Fitted to a toy motor that runs at 13,000 rpm, this pinion drives a crown gear of module 0.5 whose axis crosses the motor's 11.5 mm in front of the motor's face. The motor's shaft is 2 mm thick and ends 9 mm in front of that face, with knurled ridges 0.08 mm high; the bearing boss round its foot stands 1.6 mm out of the face; the crown's teeth lie 6.3 to 7.4 mm from its axis, with tips 2.2 mm and roots 3.3 mm from the motor's axis, and its hub has a radius of 2 mm. The motor loads the pinion with up to about 1.4 mN m, and 100,000 pinions a year are needed.

The crown's teeth pass 4.1 to 5.2 mm from the motor's face. A pinion 6 mm long, pressed on until it is flush with the shaft's end, covers 3 to 9 mm. It clears the motor's boss by 1.4 mm and the crown's hub by 0.5 mm, and the flat end makes the pressing depth easy to hold.

Ten teeth keep it small, 6.3 mm over the tips. So few teeth tend to be undercut, so the profile is shifted outward by 0.3 module, which thickens their roots. About 1 mm of acetal remains between bore and root.

The load is light: 1.4 mN m at 2.5 mm radius is 0.6 N. Acetal carries that and runs quietly at this speed. The bore is 1.98 mm, and the shaft's ridges bite into it, so the torque does not rest on a press fit that may relax. It is injection moulded, with a lead-in at both ends.

The model, in FreeCAD:

```python
"""Motor pinion. z runs along the motor's shaft, away from the motor; z = 0 is the pinion's rear end, 3 mm in front of the motor's face."""

import math
import FreeCAD as App
import Part
from FreeCAD import Vector

MODULE = 0.5
PINION_TEETH = 10
SHIFT = 0.3
BACKLASH = 0.06
MOTOR_PINION_L = 6  # pressed on until the flat punch meets the shaft's end
MOTOR_SHAFT_D = 2


def polar(r, angle):
    return r * math.cos(math.radians(angle)), r * math.sin(math.radians(angle))


def lead_in(z, way, d, size=0.3):
    """The chamfer at the mouth z of a hole that opens toward way."""
    return Part.makeCone(d / 2 - size / 2, d / 2 + 1.2 * size, 1.7 * size, Vector(0, 0, z - way * 1.5 * size), Vector(0, 0, way))


def teeth(count, shift, z0, z1):
    """An involute spur gear with one tooth on +x."""
    pitch, pressure = MODULE * count / 2, math.radians(20)
    base, root, tip = pitch * math.cos(pressure), pitch + MODULE * (shift - 1.25), pitch + MODULE * (shift + 1)
    middle = (base + tip) / 2
    thick = MODULE * (math.pi / 2 + 2 * shift * math.tan(pressure)) - BACKLASH

    def involute(angle):
        return math.tan(angle) - angle

    def half(r):
        return math.degrees(thick / (2 * pitch) + involute(pressure) - involute(math.acos(min(base / r, 1))))

    def at(r, side, turn):
        return Vector(*polar(r, 360 * turn / count + side * half(r)), z0)

    edges = []
    for k in range(count):
        edges += [
            Part.LineSegment(at(root, -1, k), at(base, -1, k)).toShape(),
            Part.Arc(at(base, -1, k), at(middle, -1, k), at(tip, -1, k)).toShape(),
            Part.LineSegment(at(tip, -1, k), at(tip, 1, k)).toShape(),
            Part.Arc(at(tip, 1, k), at(middle, 1, k), at(base, 1, k)).toShape(),
            Part.LineSegment(at(base, 1, k), at(root, 1, k)).toShape(),
            Part.LineSegment(at(root, 1, k), at(root, -1, (k + 1) % count)).toShape(),
        ]
    return Part.Face(Part.Wire(edges)).extrude(Vector(0, 0, z1 - z0))


def bore(z0, z1, d):
    """A through bore with a lead-in at each end."""
    hole = Part.makeCylinder(d / 2, z1 - z0 + 2, Vector(0, 0, z0 - 1))
    return [hole, lead_in(z0, -1, d, 0.2), lead_in(z1, 1, d, 0.2)]


gear = teeth(PINION_TEETH, SHIFT, 0, MOTOR_PINION_L)
for tool in bore(0, MOTOR_PINION_L, MOTOR_SHAFT_D - 0.02):  # the shaft's knurl bites into it
    gear = gear.cut(tool)

result = gear
Part.show(result)
```
